A pool robot's debris basket is lifted by this part with a wet hand, and 60,000 are made a year. The lift is about 13 N: 1 kg of wet leaves and the basket itself. It swings about an axis along x at the top of the basket, in two 4.4 mm bores that start at x ±105 and end at ±119.4. The bores part at the axis, between the basket and a rim that is screwed on over the pivots. Folded to either side, it must lie inside a lip whose inner faces are at x ±105 and y ±53 from that axis, on rests 2 mm below the axis near the middle of each long side. The lid leaves 6 mm above the axis, but only 4 mm under its gasket's ribs, which reach in to x ±102 and y ±50, and 2 mm under the gasket itself, which starts just outside x ±103 and y ±51. Chlorinated water and sun are normal.

A flat bow folds into the least height, so the handle is a U, 4 mm thick, centred on its pivot axis. It then lies 2 mm above and below the axis and meets the rests on both sides. PP is tough and stands chlorine, but sun makes the plain grade brittle, so it must be a UV-stabilised one. The mould parts through the middle of the pivots, so no slides are needed.

The bow is 206 mm wide and reaches 51 mm, which leaves about 2 mm to the lip. The crossbar is 14 mm deep, for strength, and the arms are 9 mm. In the lift the fingers bear on the bar's 4 mm edge, of which 2.4 mm is flat. That is narrow, but over 70 mm of fingers it presses with only 13 / (70 x 2.4) = 0.08 MPa, which will do for a short lift. Lifted in the middle, the bow bends so that its pivots bear at the bores' mouths, 210 mm apart, and the bar sees 13 x 210 / 4 = 680 N mm, or 680 / (4 x 14² / 6) = 5 MPa.

Pivots of 3.9 mm run out to x ±119 with 0.5 mm of play. The flat faces' edges have 0.8 mm chamfers for the hand.

The model, in CadQuery:

```python
"""Basket handle."""

import cadquery as cq

HANDLE_HALF, HANDLE_REACH, HANDLE_T = 103, 51, 4

PIVOT_D = 4
PIVOT_X = 119

x, y = HANDLE_HALF, HANDLE_REACH
shape = [
    (x - 9, y - 14), (x - 9, -5), (x, -5), (x, y),
    (-x, y), (-x, -5), (-x + 9, -5), (-x + 9, y - 14),
]
handle = (
    cq.Workplane("XY")
    .workplane(offset=-HANDLE_T / 2)
    .polyline(shape)
    .close()
    .extrude(HANDLE_T)
)
handle = handle.edges("|Z").edges(">>Y[1]").fillet(8)
handle = handle.edges("|Z").edges("<Y").fillet(3)
handle = handle.edges("|Z").edges(">Y").fillet(16)
handle = handle.faces("|Z").edges().chamfer(0.8)

pivot = (
    cq.Workplane("YZ")  # draws in y and z, runs along x
    .workplane(offset=x - 3)
    .circle((PIVOT_D - 0.1) / 2)
    .extrude(PIVOT_X - (x - 3))
)
handle = handle.union(pivot).union(pivot.mirror("YZ"))

result = handle
```
